Top cover of an instrument's head; it frames keys and display and carries the circuit board. 3,000 a year, wiped with ethanol.

Datum: top face, on the centre line, midway between its front corners; x forward, z up, in mm. At z −7 it meets the housing: 43 wide, half-oval back to x −78, front bulging to 3.5. Housing pegs, Ø2.4, reach in to y ±18 at x −14 and −45, z −9.8.

- Board: top at z −6, 35 wide; Ø2.4 holes at (−28.5, ±9.8), (−61, ±10.8)
- Pane 19.6 × 35 × 1, centred at x −14.7, underside z −2; view 13.5 × 29.5
- Keys: six 4.5 × 8 at x −36.5, −44.5, −52.5, y ±11; one 6.5 × 11 at −61.5; rocker 12 × 5.5 at −40.5 on Ø2 half-round trunnions. Undersides z −3. All but the rocker have a flange at the foot, 0.9 high, that stands out 0.8 in x and 0.4 in y and keeps them under the cover.
- Rubber mat under the keys: edge 1.4 wide, top z −3.3, to be squeezed
- Beeper at x −52.7

The whole keypad hangs from this cover, so board, keys and pane are located by one moulding and can be tested before the housing closes. PC-ABS is tough; the ethanol needs a test.

The top is 1.8 mm thick and the skirt about 2.2 mm, with 1° draft. Four bosses, 3.8 mm at the root, reach down to the board and take thread-forming screws in 1.44 mm holes. Key openings clear the keys by 0.25 mm all round. Two forks hold the rocker's trunnions with 0.15 mm play.

A rim, 1.2 mm wide, reaches 0.35 mm below the mat's free height and squeezes its edge, so liquid that enters round a key stops there. The pane lies in a rebate from below, behind a window with sloping sides. A 1.3 mm hole lets the beeper out.

Four lugs with 2.7 mm holes slip over the housing's pegs, so the cover shows no screws.

The model, in build123d:

```python
"""Bezel."""

import math
from build123d import *

DRAFT = 1
CROTCH = (47.5, 49.3)
LEAN = 22
HEAD_HALF, HEAD_BACK, HEAD_CORNER, HEAD_SLOPE = 21.5, -41.3, (135.5, 215.2), 12
HEAD_BULGE = 3.5
BEZEL_HIGH = 7
BEZEL_TOP = 1.8
WINDOW_AT, WINDOW, SOUND_HOLE, SOUND_BORE = -14.7, (13.5, 29.5), (-52.7, 0), 1.3
SMALL_KEY, SMALL_KEYS = (4.5, 8), [(x, y) for y in (-11, 11) for x in (-36.5, -44.5, -52.5)]
ROCKER_KEY = (12, 5.5)
ROCKER_AT = -40.5
ENTER_KEY, ENTER_AT = (6.5, 11), -61.5
KEY_FLANGE = 0.9
KEY_PLAY = 0.3
SWITCH_HIGH = 2.5
KEY_TRAVEL = 0.3
BOARD_HALF = 17.5
MAT, MAT_WALL, MAT_SQUEEZE, MAT_FIELDS = 0.5, 1.4, 0.35, [(-57, -32, 17.3), (-67.1, -50, 7.8)]
PANE = (19.6, 35)
PANE_THICK = 1
GASKET_THICK = 1
DISPLAY_HIGH = 3.3
KEYS_LOW, TRUNNION = -BEZEL_TOP - KEY_PLAY - KEY_FLANGE, 1
BOARD_TOP = KEYS_LOW - MAT - SWITCH_HIGH
MAT_HIGH, PANE_AT = SWITCH_HIGH + MAT - KEY_TRAVEL, BOARD_TOP + DISPLAY_HIGH + 0.7 * GASKET_THICK
BOARD_SCREWS = [(x, side * y) for x, y in ((-28.5, 9.8), (-61, 10.8)) for side in (-1, 1)]
LUGS, LUG_HOLE, LUG_BORE = (-14, -45), -BEZEL_HIGH - 2.8, 2.7
GRIP = Pos(*CROTCH) * Rot(0, 0, -LEAN)
TOP = Pos(*HEAD_CORNER) * Rot(0, 0, HEAD_SLOPE)
BASE = (Align.CENTER, Align.CENTER, Align.MIN)
LOW = (Align.MIN, Align.MIN)


def spot(frame, *point):
    return (frame * Pos(*point)).position


def slope(degrees):
    return math.tan(math.radians(degrees))


def span(x0, x1, y0, y1, mode=Mode.ADD):
    with Locations((x0, y0)):
        Rectangle(x1 - x0, y1 - y0, align=LOW, mode=mode)


def head_plan(down, inset=0.0):
    """The bezel's outline at a depth under its top."""
    tilt = math.radians(LEAN + HEAD_SLOPE)
    back = (HEAD_BACK - spot(GRIP.inverse() * TOP, 0, -down).X) / math.cos(tilt)
    long, half, front = HEAD_HALF / math.cos(tilt), HEAD_HALF - inset - (BEZEL_HIGH - down) * slope(DRAFT), -(BEZEL_HIGH - down) * slope(DRAFT)
    with BuildSketch(Plane.XY.offset(-down)) as plan:
        with BuildLine():
            arc = EllipticalCenterArc((back + long, 0), long - 1.2 * inset, half, start_angle=90, arc_size=180)
            nose = ThreePointArc((front - 0.7 * inset, -half), (front + HEAD_BULGE - inset, 0), (front - 0.7 * inset, half))
            Line(arc @ 1, nose @ 0)
            Line(nose @ 1, arc @ 0)
        make_face()
        fillet(plan.vertices().group_by(Axis.X)[-1], 1.2)
    return plan.sketch


def key_plan(size, more=0.0):
    return RectangleRounded(size[0] + 2 * more, size[1] + 2 * more, min(size) / 2 - 0.2 + more)


def mat_plan(inset=0.0):
    with BuildSketch() as plan:
        for back, front, half in MAT_FIELDS:
            with Locations(((back + front) / 2, 0)):
                RectangleRounded(front - back - 2 * inset, 2 * (half - inset), 3 - inset)
    return plan.sketch


with BuildPart() as bezel:
    loft([head_plan(BEZEL_HIGH), head_plan(0)])
    fillet(bezel.faces().sort_by(Axis.Z)[-1].edges(), 0.9)
    loft([head_plan(BEZEL_HIGH, 2.2), head_plan(BEZEL_TOP, 2.2)], mode=Mode.SUBTRACT)
    with BuildSketch(Plane.XY.offset(-BEZEL_TOP)):  # bosses for the board
        with Locations(*BOARD_SCREWS):
            Circle(1.9)
    extrude(amount=BOARD_TOP + BEZEL_TOP, taper=DRAFT)
    with Locations(*[(x, y, BOARD_TOP) for x, y in BOARD_SCREWS]):
        Cylinder(0.72, 4.5, align=BASE, mode=Mode.SUBTRACT)
    with BuildSketch(Plane.XY.offset(BOARD_TOP + MAT_HIGH - MAT_SQUEEZE)):  # a rim that seals on the key mat
        add(mat_plan())
        add(mat_plan(MAT_WALL - 0.2), mode=Mode.SUBTRACT)
    extrude(amount=2.5)
    with BuildSketch(Plane.XZ):  # forks for the rocker's trunnions
        span(ROCKER_AT - 2.4, ROCKER_AT + 2.4, KEYS_LOW + 0.15, -BEZEL_TOP)
        with Locations((ROCKER_AT, KEYS_LOW)):
            Circle(TRUNNION + 0.15, mode=Mode.SUBTRACT)
    extrude(amount=ROCKER_KEY[1] / 2 + 1.5, both=True)
    with BuildSketch(Plane.XY.offset(-BEZEL_TOP)):  # lugs for the shells' pegs
        with Locations(*[(x, side * (BOARD_HALF + 1.05)) for x in LUGS for side in (-1, 1)]):
            Rectangle(6, 1.7)
    extrude(amount=LUG_HOLE - 2.7 + BEZEL_TOP, taper=0.6)
    with Locations(*[Location((x, 0, LUG_HOLE), (90, 0, 0)) for x in LUGS]):
        Cylinder(LUG_BORE / 2, 2 * HEAD_HALF, mode=Mode.SUBTRACT)
    with BuildSketch():
        with Locations((WINDOW_AT, 0)):
            RectangleRounded(WINDOW[0] + 0.6, WINDOW[1] + 0.6, 0.6)
    extrude(amount=-BEZEL_TOP, taper=10, mode=Mode.SUBTRACT)
    with Locations((WINDOW_AT, 0, PANE_AT + PANE_THICK)):  # rebate for the pane
        Box(PANE[0] + 0.2, PANE[1] + 0.2, PANE_THICK, align=(Align.CENTER, Align.CENTER, Align.MAX), mode=Mode.SUBTRACT)
    with BuildSketch():
        for size, places in ((SMALL_KEY, SMALL_KEYS), (ROCKER_KEY, [(ROCKER_AT, 0)]), (ENTER_KEY, [(ENTER_AT, 0)])):
            with Locations(*places):
                key_plan(size, 0.25)
        with Locations(SOUND_HOLE):
            Circle(SOUND_BORE / 2)
    extrude(amount=KEYS_LOW, mode=Mode.SUBTRACT)

result = bezel.part
```
